Job: close the outboard side of a hub motor in an indoor robot, carry its outer bearing and hold the encoder's magnetic ring. The cover turns with the wheel. Measure outboard from the tyre's middle plane.

The rim has a 146 bore, its end face at 22 and six M4 threads on a 155 circle. Bearing 6003 (17 x 35 x 10) lies from 12 to 22, put in from the motor's side. The fixed axle ends at 22 and must touch nothing that turns except the bearing. The encoder ring, 46 bore and 56 outside, lies from 12 to 19.5 round the bearing. Its fixed reader has screw heads reaching 18.5. The tyre leaves room for 171 diameter out to its side face at 27.

Wheel shocks reach 700 N, half of it on this bearing. Water from mopping must stay out. Make 240 a year.

Nothing passes through this side, so the simplest seal is no hole at all: a closed disc, turned from 6061-T6 aluminium and anodised. The joint round it needs more: metal to metal, the flange would let water creep in at its edge and at the screws. So before the cover is screwed on, the rim's end face gets a thin film of neutral-cure silicone sealant, unbroken all round and closed about each screw hole. The screws are tightened while the film is wet, which squeezes out the surplus and still seats the flange at 22. Whoever opens the hub later cleans both faces and lays a new film.

One boss does two jobs. Its inside is the bearing seat, 34.98 for a slight press fit and 10 deep. Its outside, 45.94, centres the encoder ring, so ring and bearing share an axis. Both are cut in the same chucking as the 145.94 spigot that enters the rim.

The bearing's outer ring stops at 22. Behind it a recess of 25 diameter goes 1.5 deeper, which keeps the cover off the inner ring and the axle's end, and leaves 3.5 of metal over them. The web starts at 19.5, one millimetre clear of the reader's screws. The flange is 170 by 5, with six countersunk holes, so the face stays flat at 27.

CAD program (build123d, mm):

```python
"""Outer cover."""

import math
from build123d import *

CLEAR = {3: 3.4, 4: 4.5, 5: 5.5, 6: 6.6, 8: 9}


def seat(at, way):
    """A place whose z points along way."""
    return Location(Plane(Vector(at), z_dir=Vector(way)))


def around(radius, count, first=0):
    return [(radius * math.cos(math.radians(first + 360 * k / count)), radius * math.sin(math.radians(first + 360 * k / count))) for k in range(count)]


def eased(profile):
    """The corners of a profile; a third number chamfers that corner."""
    points = []
    for k, (r, z, *edge) in enumerate(profile):
        for other in (profile[k - 1], profile[(k + 1) % len(profile)]) if edge else ():
            far = math.dist((r, z), other[:2])
            points.append((r + (other[0] - r) * edge[0] / far, z + (other[1] - z) * edge[0] / far))
        points += [] if edge else [(r, z)]
    return points


def revolved(profile):
    with BuildPart() as body:
        with BuildSketch(Plane.XZ):
            Polygon(*eased(profile), align=None)
        revolve(axis=Axis.Z)
    return body.part


RIM_HALF = 22    # the rim's end face, which gets a film of silicone sealant before the flange goes on
COVER_D, COVER_FACE, COVER_SPIGOT, BOSS_END = 170, 27, 19.5, 12
COVER_SCREWS = around(77.5, 6)
COVER_EDGE = [(72.97, COVER_SPIGOT, 0.6), (72.97, RIM_HALF), (COVER_D / 2, RIM_HALF, 0.3), (COVER_D / 2, COVER_FACE, 0.5)]
OUTER_COVER = [(0, 23.5), (12.5, 23.5), (12.5, 22), (17.49, 22), (17.49, BOSS_END, 0.6), (22.97, BOSS_END, 0.5), (22.97, COVER_SPIGOT), *COVER_EDGE, (0, COVER_FACE)]
COUNTERSINK = 9
profile = OUTER_COVER
end = 1

with BuildPart() as disc:
    add(revolved(profile))
    with Locations(*[seat((x, y, end * COVER_FACE), (0, 0, end)) for x, y in COVER_SCREWS]):
        CounterSinkHole(CLEAR[4] / 2, COUNTERSINK / 2, 6, 90)

result = disc.part
```
